Three threaded posts rise from the inner link of a desktop robot arm. This piece joins their tops and carries a bridge, whose far end holds the elbow's upper pivot.

Seen from above, with the elbow axis at x = y = 0 and the shoulder toward -x:
- M4 posts at (-54, -14.5), (-54, 34.5) and (-59.5, 6), with nuts above and below.
- The bridge lies on top. Its flat underside covers y = -9 to 11 from x = -65 to the elbow and beyond, with an upright rib along y = -9, 1.5 mm thick. The third post passes through it. It may be drilled for further fastening.
- The outer link's frame turns about the elbow within a radius of 42 mm, partly at this height.
- The pivot pushes the bridge with up to 18 N in any level direction.

The bridge must not swivel. Needed: one a year, for indoor use.

The job is to hold three post ends in place and keep the bridge from turning. A 60 mm length of aluminium angle, 20 × 10 × 1.5, laid across the link spans the outer posts, which are 49 mm apart. Its narrow leg hangs down on the shoulder side and stiffens it between them. Sawing and drilling are all it needs.

The flat leg runs from x = -65 to x = -45, so it stays 3 mm outside the circle of the outer link.

One post through the bridge would let it swivel, so I add a fourth 4.3 mm hole at (-51.5, -1.5) for an M4 screw. It lies diagonally to the post, 11 mm away. There the screw's head clears both the post's nut and the bridge's rib. The pivot's 18 N acts about 55 mm from the pair, which makes 1.0 N·m, or some 90 N at each fastener. Two tightened M4 threads hold that.

CAD program (build123d, mm):

```python
"""Post head, drawn upside down: x is the brief's y, y runs toward the elbow from the brief's x = -65, and z points down from the face under the bridge."""

from build123d import *

WIDE, NARROW, WALL = 20, 10, 1.5
CORNER_R = 3  # where a leg is cut away
CLEAR = {2: 2.2, 3: 3.2, 4: 4.3, 10: 10.5}
PIVOT_HOLE, PIVOT_LEAD_IN = 4.2, 4.8  # runs on an M4 screw
SERVO_L = 40.4
SERVO_NOSE = 10.2
SERVO_MID = SERVO_NOSE - SERVO_L / 2
EAR_PITCH = 49
EAR_NEAR, EAR_FAR = SERVO_MID + EAR_PITCH / 2, EAR_PITCH / 2 - SERVO_MID
RAIL_LINES = (-EAR_NEAR, EAR_FAR)
LINK_MID = -SERVO_MID
CROSS_L = 60  # plates that lie across a link
FOOT_X, POST_X, MID_POST, BRIDGE_SCREW = 60, 71, (65.5, 6), (73.5, -1.5)
POSTS = [(POST_X, y) for y in RAIL_LINES] + [MID_POST]
CROSS_SPAN = (LINK_MID - CROSS_L / 2, LINK_MID + CROSS_L / 2)
POST_HEAD = dict(span=CROSS_SPAN, holes=[(y, x - FOOT_X, CLEAR[4]) for x, y in POSTS + [BRIDGE_SCREW]])


def drilled_angle(span, holes=(), leg_holes=(), pivot=None, lead_in_inside=False, relief=None, section=(WIDE, NARROW, WALL)):
    """A length of angle with its holes."""
    wide, high, wall = section
    with BuildPart() as angle:
        with BuildSketch(Plane.YZ.offset(span[0])):
            Polygon((0, 0), (wide, 0), (wide, wall), (wall, wall), (wall, high), (0, high), align=None)
        extrude(amount=span[1] - span[0])
        for x, y, d in holes:
            with Locations((x, y, wall)):
                Hole(d / 2, wall)
        for x, z, d in leg_holes:
            with Locations(Plane((x, 0, z), z_dir=(0, -1, 0))):
                Hole(d / 2, wall)
        if pivot:
            with Locations(Plane((*pivot, wall)) if lead_in_inside else Plane((*pivot, 0), z_dir=(0, 0, -1))):
                CounterSinkHole(PIVOT_HOLE / 2, PIVOT_LEAD_IN / 2, wall, 90)
        if relief:
            start, end, kept = relief
            with BuildSketch(Plane.XZ):
                with Locations((start, kept)):
                    RectangleRounded(end - start, high, CORNER_R, align=Align.MIN)
            extrude(amount=-wall, mode=Mode.SUBTRACT)
    return angle.part


result = drilled_angle(**POST_HEAD)
```
